A cross shaft in our crimping machine runs in three 6803 bearings (17 x 26 x 5 mm). Each needs a block on the base plate; that makes three, all alike.

Take the base's top as z = 0, the shaft axis as x = 0, and the bearing's outer face as y = 0, with the bearing reaching to y = 5. The axis lies at z = 60. The base has M5 threads at x ±13, y -5.5, and 5 mm dowels, standing 7 mm high, at x ±12, y 5. Screws are tightened from above.

Shaft parts up to 19.8 mm across run on through the block beyond the bearing. A swinging arm passes at y = 13, and a column foot stands 26 mm to one side of the axis. The worst bearing load is 830 N, mostly upward, when the clamp jams. The seat must hold the outer ring by its press alone.

The block must hold a thin bearing square, close to a moving arm. It is milled from C45, with the seat bored in the set-up that cuts the sole, so that all three axes come out at the same height.

The upright is 11 mm thick, 2 mm short of the arm. At 38 x 78 mm it leaves 6 mm of steel beside the bearing and 5 mm above. The seat is 25.98 mm, to N6 limits, and 5 mm deep. Behind it a 23 mm hole leaves a 1.5 mm lip for the outer ring and passes the 19.8 mm shaft parts.

The screws stand away from the arm: a step 28 mm high carries the two screws, and a heel reaches back to y -16. About that heel, 830 N puts 830 x 18.5 / 10.5 / 2 = 730 N on each M5 screw. Two 5.02 mm holes slip over the dowels.

CAD program (CadQuery, mm):

```python
"""Bearing block."""

import cadquery as cq

CLEAR = {3: 3.4, 4: 4.5, 5: 5.5, 6: 6.6, 8: 9}  # ISO 273 clearance holes
DOWEL = 5
GRIP = 0.02
SNUG = 0.02  # play of a seat that locates
DOWEL_SLIP = DOWEL + SNUG
LEAD_IN = 0.5
BASE_T = 15.88
PIVOT_Z = BASE_T + 60
BEARING_OD, BEARING_W = 26, 5  # 6803
BEARING_SEAT = BEARING_OD - GRIP
BLOCK_W, BLOCK_T, BLOCK_H = 38, 11, 78
BLOCK_FOOT, BLOCK_TOE = (11, 28), (16, 15)  # how far each step stands out, and its height
BLOCK_SCREWS = [(-13, -5.5), (13, -5.5)]
BLOCK_DOWELS = [(-12, 5), (12, 5)]

(foot, foot_h), (toe, toe_h) = BLOCK_FOOT, BLOCK_TOE
block = (
    cq.Workplane("YZ")
    .polyline([(-toe, 0), (BLOCK_T, 0), (BLOCK_T, BLOCK_H), (0, BLOCK_H), (0, foot_h), (-foot, foot_h), (-foot, toe_h), (-toe, toe_h)])
    .close()
    .extrude(BLOCK_W / 2, both=True)
)

# bearing seat, with a smaller bore on through the block
bore = cq.Workplane("XZ", origin=(0, 0, PIVOT_Z - BASE_T))
block = (
    block.copyWorkplane(bore)
    .circle(BEARING_SEAT / 2)
    .cutBlind(-BEARING_W)
    .edges("%CIRCLE")
    .edges("<Y")
    .chamfer(LEAD_IN)
    .copyWorkplane(bore)
    .circle((BEARING_OD - 3) / 2)
    .cutBlind(-BLOCK_T)
)

# dowel holes, then screw holes, from below
block = (
    block.copyWorkplane(cq.Workplane("XY"))
    .pushPoints(BLOCK_DOWELS)
    .circle(DOWEL_SLIP / 2)
    .cutBlind(9)
    .faces("<Z")
    .edges("%CIRCLE")
    .chamfer(LEAD_IN)
    .copyWorkplane(cq.Workplane("XY"))
    .pushPoints(BLOCK_SCREWS)
    .circle(CLEAR[5] / 2)
    .cutBlind(foot_h)
)

result = block
```
